Each front wheel of a toy car turns freely, while a hub cover outside it stands still. One axle carries both. Distances run outward from the kingpin.

- Knuckle: nylon, bore 4.06 mm, from −7 to 13.7 mm.
- Wheel hub: nylon, from 14 to 38 mm, bore 4.15 mm at its inner end and 4.65 mm at its outer end; it must run freely.
- Hub cover: ABS boss with a blind 3.94 mm hole, which ends at 55.9 mm; its last 7 mm are straight.
- Tyre's middle: 30 mm. Load there: 17 N, when someone leans on the car.
- The wheel must come off for repair with hand tools, together with the cover.
- Dry floors and pavement.
- 100,000 a year.

The cover must stay with the axle and the wheel must run between fixed faces. So the axle has a collar at 38.3 mm, 0.3 mm outside the wheel hub. Inboard, an E-clip behind the knuckle holds the axle; with it and the cover's screw off, the axle draws out together with wheel and cover.

The shank is 4 mm. Without any help from the cover, 17 N acts 16.3 mm outside the knuckle: 277/6.28 = 44 MPa, which is little for steel.

A collar in the middle of a thin pin would waste most of the bar if turned. At 100,000 a year cold heading is the better way: wire is upset to a collar 7 mm across and 1.6 thick. Only the clip's groove, 0.7 wide and 3.2 in diameter, is cut afterwards, 0.1 mm behind the knuckle.

The outer spigot is 16 mm long and fills the cover's hole to its end. Its last part is knurled, where the hole is straight, and grips the ABS. Zinc plating keeps rust off.

The model, in OpenSCAD:

```openscad
// Stub axle. The wheel runs behind its collar, and its knurled spigot carries the hub cover.
//
// Z points outward from the collar's inner face, which lies 38.3 mm outside the kingpin. The knurl isn't drawn.

$fn = 96;

PLAY = 0.3;
PIN_D = 4;
TRACK = 180;
RIM_HUB = [-16, 8];
STUB_SPIGOT = 16;
KINGPIN_X = 60;

CLIP_GROOVE = [0.7, 3.2];
PIN_HEAD = [7, 1.6];
KNUCKLE_BACK = 7;  // the stub axle's clip lies here, inboard of the kingpin
STUB_END = TRACK / 2 + RIM_HUB[1] + PLAY - KINGPIN_X;  // from the kingpin to the stub axle's collar
STUB_GROOVE = STUB_END + KNUCKLE_BACK + 0.1;
STUB_L = STUB_GROOVE + 2.4;

r = PIN_D / 2;
collar = PIN_HEAD[0];
high = PIN_HEAD[1];
top = high + STUB_SPIGOT;
round_r = 0.5;  // the collar's outer edge

module profile() {
    polygon(concat(
        [[0, -STUB_L], [r - 0.4, -STUB_L], [r, 0.8 - STUB_L], [r, 0], [collar / 2, 0]],
        [for (i = [0:24])
            [collar / 2 - round_r, high - round_r] + round_r * [cos(i * 90 / 24), sin(i * 90 / 24)]],
        [[r, high], [r, top - 0.8], [r - 0.4, top], [0, top]]
    ));
}

module clip_groove() {
    translate([CLIP_GROOVE[1] / 2, -STUB_GROOVE - CLIP_GROOVE[0]])
        square([3 - CLIP_GROOVE[1] / 2, CLIP_GROOVE[0]]);
}

rotate_extrude()
    difference() {
        profile();
        clip_groove();
    }
```
